A small robot's drive motor sits in a clamp above a frame rail. The rail is a channel with its open side up, so the clamp needs something to stand on.

Datum: the rail's centreline, at the middle of the clamp.
- The rail is 32 mm wide over two 2 mm walls.
- The clamp's foot is 60 mm along the rail and 12 mm across it.
- Two 6-32 screws, at 24 mm ahead and 24 mm behind, pass through the clamp and down to the rail's floor. Support tubes of 8 mm diameter stand round them, up to the level of the rail's rims.
- At stall the motor's pinion is pushed with up to 146 N, 28 mm outboard of the centreline.
- A frame upright begins 32 mm ahead. Behind, the rail is free.
- Used indoors. Two a year.

The clamp is only 12 mm wide, so between the rail's walls it would stand on the two 8 mm tubes alone and rock. A flat plate bridges the walls. At 32 mm it covers both rims, which resist the tipping moment: at most 146 N × 28 mm = 4.1 N m. A rim can only push, so the screws on the centreline hold against it, 15 mm away: about 270 N on one wall. Over the 9 mm from the clamp's edge to the wall, that bends a 60 mm width of the plate to 270 × 9 / (60 × 2² / 6) = 61 MPa, about a third of the sheet's yield.

The screws' pull goes straight down the support tubes, so the plate needn't resist it in bending. 2 mm 5052-H32 sheet is enough, laser-cut and deburred with no bends.

Two 3.7 mm holes, 48 mm apart, take the 6-32 screws. The front end stops at 31 mm, 1 mm short of the upright. A rounded tail runs back along the rail, with an 8 mm hole and a ring of eight screw holes centred 48 mm behind the datum.

The model, in build123d:

```python
"""Motor saddle."""

import math
from build123d import *

CHANNEL = 32
WALL = 2
BIG_HOLE = 8
SMALL_HOLE = 3.7
PATTERN_R = 8
CLAMP_HOLE = 24
SADDLE_TAIL = 48


def polar(radius, angle):
    return Vector(radius * math.cos(math.radians(angle)), radius * math.sin(math.radians(angle)))


DIAGONALS = [polar(PATTERN_R, a) for a in (45, 135, 225, 315)]
SQUARE = [polar(PATTERN_R, a) for a in (0, 90, 180, 270)]


def discs(diameter, points):
    with BuildSketch() as sketch:
        with Locations(*points):
            Circle(diameter / 2)
    return sketch.sketch


def flower(points=((0, 0),), small=DIAGONALS + SQUARE):
    """Kit hole pattern: an 8 mm hole with screw holes on a 16 mm circle."""
    return discs(BIG_HOLE, points) + discs(SMALL_HOLE, [Vector(p) + q for p in points for q in small])


with BuildPart() as part:
    with BuildSketch():
        RectangleRounded(2 * CLAMP_HOLE + 14, CHANNEL, 6)
        with Locations((-SADDLE_TAIL / 2, 0)):
            SlotCenterToCenter(SADDLE_TAIL, CHANNEL)
        add(discs(SMALL_HOLE, [(s * CLAMP_HOLE, 0) for s in (-1, 1)]), mode=Mode.SUBTRACT)
        add(flower([(-SADDLE_TAIL, 0)]), mode=Mode.SUBTRACT)
    extrude(amount=WALL)

result = part.part
```
